This plate closes the hull of a small inspection robot and carries its electronics, camera turret and mast; 100 a year. In mm, x rearward from midway between the axles and y to the right from the centre plane, it joins two side plates (M3 at ±30 and ±88, ±45; 3 mm dowels at ±72, ±45), nose (M3, −94, ±30), tail (M3, 155, ±28), pan housing (39.9 spigot at −62, 0; four diagonal M3 on radius 24), pan motor posts (M3, −18.2, 7.8; −24.3, −23.6), angle sensor (M3, −36.6, 30.4; −27.6, 19.7), mast bracket (M4, 190 and 206, ±29), main board (M3, 102 and 157, 0 and ±70), network boxes (M3, 140, ±78 and ±133), lamps (M3, 103.9, ±120.6; 88.4, ±105.1) and cover (M3, −84 and −22, ±34; 176, ±26). Leads rise at x 74, y ±36. The cover leaves x −99.3 to 167.3, y ±141.3, and a rear opening of ±45. The mast brings 10 N m.

Everything mounts on one plane, so this is a flat 3 mm plate of 6061-T6, laser-cut and then drilled, reamed, countersunk and tapped in a jig; the two dowel slots are milled there. It is 100 mm wide over the hull, 281 mm under the electronics, and ends in a tongue 86 mm wide for the mast. The mast's 10 N m bends that tongue to about 83 MPa at the two cover screws, well below the alloy's yield.

The front dowels enter round holes of 3.03 mm. The rear ones enter slots 5 mm long, so the plate aligns both sides without fighting their spacing. Screws into the hull, nose, tail and pan parts are countersunk, which leaves the top flat. Cover, boxes and lamps screw into threads in the plate. Main board and angle sensor stand clear of the plate on pressed-in standoffs, and the mast's M4 screws get pressed-in nuts.

A 74 x 76 mm window lets the leads rise; a second, 40 x 76 mm, lies under the board. The outer edge and both windows are broken by 0.3 mm on both faces. With only the lower outer edge broken, the outermost lead, 2.5 mm thick, would pass 0.75 mm from a sharp window, and hands would meet the tongue's sharp upper edge behind the cover. The pan housing's hole isn't broken, as only 0.45 mm of metal parts it from the countersinks round it.

CAD program (build123d, mm):

```python
"""Top plate."""

import math
from collections import namedtuple
from build123d import *

Holes = namedtuple("Holes", "points along d depth kind sink blind", defaults=("clear", 0, False))
PITCH = {2: 0.4, 3: 0.5, 4: 0.7, 5: 0.8}  # metric coarse threads
CLEAR = {2: 2.4, 3: 3.4, 4: 4.5}
SINK = {3: 6.8, 4: 9.0}  # for ISO 10642 heads
UP = (0, 0, 1)
DOWN = (0, 0, -1)
PAIR = (-1, 1)
HANG = (Align.CENTER, Align.CENTER, Align.MAX)


def polar(r, angle, centre=(0, 0)):
    return centre[0] + r * math.cos(math.radians(angle)), centre[1] + r * math.sin(math.radians(angle))


def circle_of(r, count, first=0):
    return [polar(r, first + 360 * k / count) for k in range(count)]


def at(points, z):
    return [(x, y, z) for x, y in points]


PAN_X = -62
CLINCH = {3: (4.2, 6.3, 1.5), 4: (5.4, 7.9, 2)}  # self-clinching nuts: hole, body, height
CLINCH_HOLE = CLINCH[3][0]
DOWEL_PLAY = 0.03  # a dowel is pressed into one piece, and slides in the other
EDGE_BREAK = 0.3  # on laser-cut edges that a hand or a lead meets
HULL_Y, PLATE_T = 48, 6
ROOF_Z = 103
TOP_T = 3
TOP_Z = ROOF_Z + TOP_T
WALL = 2.5  # of all covers
TOP_SCREWS = [(x, s * (HULL_Y - PLATE_T / 2)) for x in (-88, -30, 30, 88) for s in PAIR]
TOP_DOWELS = [(x, s * (HULL_Y - PLATE_T / 2)) for x in (-72, 72) for s in PAIR]
TOP_DOWEL_SLOT = (5, 3 + DOWEL_PLAY)  # a side plate's front dowel stands in a hole of the top plate, its rear one in this slot
NOSE_SCREWS, TAIL_SCREWS = [(-94, s * 30) for s in PAIR], [(155, s * 28) for s in PAIR]
DECK_Y = 144
DECK_FRONT = -102
HUMP_REAR = 170
TOP_WIDE_X, TONGUE_X, TONGUE_Y = 48, 213, 43
TOP_WINDOWS = [(45, 0, 74, 76), (128, 0, 40, 76)]  # centre and size; the cables come up behind the rear cover's face
DECK_SCREWS = [(x, s * 34) for x in (-84, -22) for s in PAIR]  # under the camera turret
LUG_SCREWS = [(176, s * 26) for s in PAIR]
MAGNET = (20, 28, 35, 5)
READER_SCREWS = [(s * 7, -23) for s in PAIR]
PINION_TEETH = 17
PAN_TEETH = 66
PAN_MOTOR_ANGLE = -11
PAN_MOTOR = polar((PINION_TEETH + PAN_TEETH) / 2, PAN_MOTOR_ANGLE, (PAN_X, 0))
PAN_HOLE = 40.3
PAN_SCREWS = circle_of(24, 4, 45)
PAN_MAGNET = (60, 5, 53)
PAN_READER_ANGLE = 40
PAN_POST = 16
BRACKET_SCREWS = [(x, s * 29) for x in (190, 206) for s in PAIR]
MAIN_BOARD_AT = (124, 0, 113)
MAIN_BOARD_HOLES = [(x, y) for x in (-22, 33) for y in (-70, 0, 70)]
LAMP_AT = (88, 121)
LAMP_FOOT = 16
BOX_AT = (140, 105.5)
BOX_EAR = 27.5


def mouths(holes):
    """Where each hole enters, with z pointing out of the metal."""
    return [Plane(p, z_dir=-Vector(holes.along)).location for p in holes.points]


def drill(*groups):
    """Cuts groups of holes from the part being built."""
    for holes in groups:
        with Locations(*mouths(holes)):
            Cylinder(holes.d / 2, holes.depth, align=HANG, mode=Mode.SUBTRACT)
            if holes.blind and holes.kind == "tap":
                Cylinder((holes.d - PITCH[holes.d]) / 2, holes.depth + 3 * PITCH[holes.d], align=HANG, mode=Mode.SUBTRACT)
            if holes.sink:
                Cone(holes.d / 2, holes.sink / 2, (holes.sink - holes.d) / 2, align=HANG, mode=Mode.SUBTRACT)


def tapped(points, along, d, depth, blind=False):
    return Holes(points, along, d, depth, "tap", 0, blind)


def plain(points, along, d, depth, sunk=False):
    """Clearance holes for screws of size d."""
    return Holes(points, along, CLEAR[d], depth, "clear", SINK[d] if sunk else 0)


def shifted(points, centre):
    return [(x + centre[0], y + centre[1]) for x, y in points]


def reader_screws(angle, axis=(0, 0), shift=0):
    """The screws of an angle sensor that lies in this direction from its magnet's axis."""
    return [polar(u, angle + 90, polar(-w - shift, angle, axis)) for u, w in READER_SCREWS]


def lamp_place(s):
    """The foot of a lamp bracket's front face; its -y looks out through the corner of the rear cover."""
    return Location((LAMP_AT[0], s * LAMP_AT[1], TOP_Z), (0, 0, -90 - s * 45))


LAMP_FOOT_SCREWS = [(s * 11, LAMP_FOOT - 4.5) for s in PAIR]
PAN_POSTS = [polar(s * PAN_POST, PAN_MOTOR_ANGLE + 90, PAN_MOTOR) for s in PAIR]
BOX_SCREWS = [(BOX_AT[0], s * BOX_AT[1] + t * BOX_EAR) for s in PAIR for t in PAIR]
LAMP_SCREWS = [tuple((lamp_place(s) * Location(p)).position)[:2] for s in PAIR for p in LAMP_FOOT_SCREWS]
TOP_SUNK = plain(at(TOP_SCREWS + NOSE_SCREWS + TAIL_SCREWS + shifted(PAN_SCREWS, (PAN_X, 0)) + PAN_POSTS, TOP_T), DOWN, 3, TOP_T, True)
TOP_TAPS = tapped(at(DECK_SCREWS + LUG_SCREWS + BOX_SCREWS + LAMP_SCREWS, TOP_T), DOWN, 3, TOP_T)
TOP_NUTS = Holes(at(BRACKET_SCREWS, 0), UP, CLINCH[4][0], TOP_T)
TOP_STANDOFFS = Holes(at(shifted(MAIN_BOARD_HOLES, MAIN_BOARD_AT), TOP_T), DOWN, CLINCH_HOLE, TOP_T)
PAN_READER_SHIFT = (MAGNET[1] - PAN_MAGNET[0]) / 2  # the same air gap at a larger magnet
TOP_READER_HOLES = Holes(at(reader_screws(PAN_READER_ANGLE, (PAN_X, 0), PAN_READER_SHIFT), TOP_T), DOWN, CLINCH_HOLE, TOP_T)
TOP_DOWEL_HOLES = Holes(at(TOP_DOWELS[:2], TOP_T), DOWN, 3 + DOWEL_PLAY, TOP_T, "ream")
TOP_SLOTS = TOP_DOWELS[2:]


def top_plate_blank():
    front, rear, wide = DECK_FRONT + WALL + 0.5, HUMP_REAR - WALL - 0.5, DECK_Y - WALL - 1
    half = [(front, HULL_Y + 2), (TOP_WIDE_X, HULL_Y + 2), (TOP_WIDE_X, wide), (rear, wide), (rear, TONGUE_Y), (TONGUE_X, TONGUE_Y)]
    with BuildSketch() as sketch:
        Polygon(*[(x, -y) for x, y in half], *half[::-1], align=None)
        fillet(sketch.vertices(), 2)
        with Locations((PAN_X, 0)):
            Circle(PAN_HOLE / 2, mode=Mode.SUBTRACT)
        for x, y, length, width in TOP_WINDOWS:
            with Locations((x, y)):
                RectangleRounded(length, width, 4, mode=Mode.SUBTRACT)
    return sketch.sketch


with BuildPart() as plate:
    extrude(top_plate_blank(), TOP_T, UP)
    # The outline and the windows, on both faces; the pan hole, a single round edge, lies too close to its countersinks
    rims = [w for f in plate.faces().filter_by(Axis.Z) for w in f.wires() if len(w.edges()) > 1]
    chamfer([e for w in rims for e in w.edges()], EDGE_BREAK)
    drill(TOP_SUNK, TOP_TAPS, TOP_NUTS, TOP_STANDOFFS, TOP_READER_HOLES, TOP_DOWEL_HOLES)
    with BuildSketch():
        with Locations(*TOP_SLOTS):
            SlotOverall(*TOP_DOWEL_SLOT)
    extrude(amount=TOP_T, mode=Mode.SUBTRACT)

result = plate.part
```
